When a robot backs onto its charging dock, a flat brass pad on it must meet a springy contact. Distances are from the dock's front face.

- The pad is 100 x 12 mm. It should touch at about 11 mm ahead of the face and normally stops at 9 mm. Buffers end its travel at 7 mm.
- Contact force at the normal stop: 5 to 10 N. Nothing may be bent for good at the end of travel.
- The contact reaches out through a window of 104 x 14 mm. Behind the face, two screw bosses end at 14 mm, 100 mm either side of the middle, for 4.2 mm tapping screws.
- The charger's lead carries 6 A and ends in a receptacle for 4.8 x 0.5 mm tabs (IEC 61210).
- Several dockings a day; 4,000 pieces a year.

One strip can be spring, contact and terminal together. I form a hat from 0.5 mm phosphor bronze, 12 mm wide: a flat crown of 100 mm that reaches just over 11 mm out of the dock, and two long feet screwed down at their ends.

The feet are the springs. Between leg and screw head each is free for about 46 mm, so with rigid legs the pair would give 2 x 12 x 110,000 x 0.125 / 46³ = 3.4 N/mm. But the legs are 25 mm of the same thin strip and turn at their roots, which leaves about 0.7 of that, 2.4 N/mm. The crown is pressed in by 2.3 mm at the normal stop, which gives about 5.5 N: enough, but close to the lower limit of 5 N. At the end of travel, 4.3 mm, it is about 10 N and 270 MPa, which spring-hard bronze stands.

Both ends narrow to a 4.8 mm tab, so the lead plugs on and no current passes under a screw in plastic. The strip is cut and formed on a multi-slide, then nickel plated against tarnish.

The model, in CadQuery:

```python
"""Dock contact.

x runs along the strip from its middle, and z points out of the dock. z = 0 is the back of the feet, under the screw heads,
14.5 behind the dock's front face. BLOCK_X and CONTACT_X are places on a common scale into the dock, on which that face is at 272.
"""

import cadquery as cq

BOTH = (-1, 1)  # signs for the two mirrored sides
CLEAR = {3: 3.4, 4: 4.5, 5: 5.5, 6: 6.6, 8: 9}
BLOCK_X = 256
PAD_L = 100
PAD_W = 12
PAD_T = 5
CONTACT_T, CONTACT_SCREW_Y, CONTACT_X = 0.5, 100, 286


def hat(width, height, span, t):
    """Outline of a hat section from its outer sizes, feet on y = 0, with sharp corners."""
    under = [(span / 2, 0), (width / 2 - t, 0), (width / 2 - t, height - t)]
    over = [(width / 2, height), (width / 2, t), (span / 2, t)]
    return under + [(-x, y) for x, y in under[::-1]] + [(-x, y) for x, y in over[::-1]] + over


CONTACT_R = 1.5
CONTACT_TIP_X = BLOCK_X + PAD_T - 0.3  # 0.3 past the pad's face at first touch; the robot backs 2 further for about 5.5 N, and the buffers stop it at 4
CONTACT_H = CONTACT_X + CONTACT_T - CONTACT_TIP_X
SPADE_W, SPADE_L, SPADE_Y = 4.8, 7, CONTACT_SCREW_Y + 8  # each end is a 4.8 x 0.5 tab to IEC 61210, so no current passes under a screw

p = (
    cq.Workplane("XZ")
    .polyline(hat(PAD_L, CONTACT_H, 2 * (SPADE_Y + SPADE_L), CONTACT_T))
    .close()
    .extrude(PAD_W / 2, both=True)
)

# Bends: inner radius CONTACT_R, outer radius one thickness more
for s in BOTH:
    for x, z, radius in [
        (PAD_L / 2, CONTACT_T, CONTACT_R),
        (PAD_L / 2 - CONTACT_T, 0, CONTACT_R + CONTACT_T),
        (PAD_L / 2 - CONTACT_T, CONTACT_H - CONTACT_T, CONTACT_R),
        (PAD_L / 2, CONTACT_H, CONTACT_R + CONTACT_T),
    ]:
        p = p.edges("|Y").edges(cq.selectors.NearestToPointSelector((s * x, 0, z))).fillet(radius)

# Spades at the ends
p = p.cut(
    cq.Workplane("XY")
    .rarray(2 * (SPADE_Y + SPADE_L), SPADE_W + PAD_W, 2, 2)
    .rect(2 * SPADE_L, PAD_W)
    .extrude(CONTACT_T)
)

# Screw holes
p = p.cut(
    cq.Workplane("XY")
    .pushPoints([(s * CONTACT_SCREW_Y, 0) for s in BOTH])
    .circle(CLEAR[4] / 2)
    .extrude(CONTACT_T)
)

result = p
```
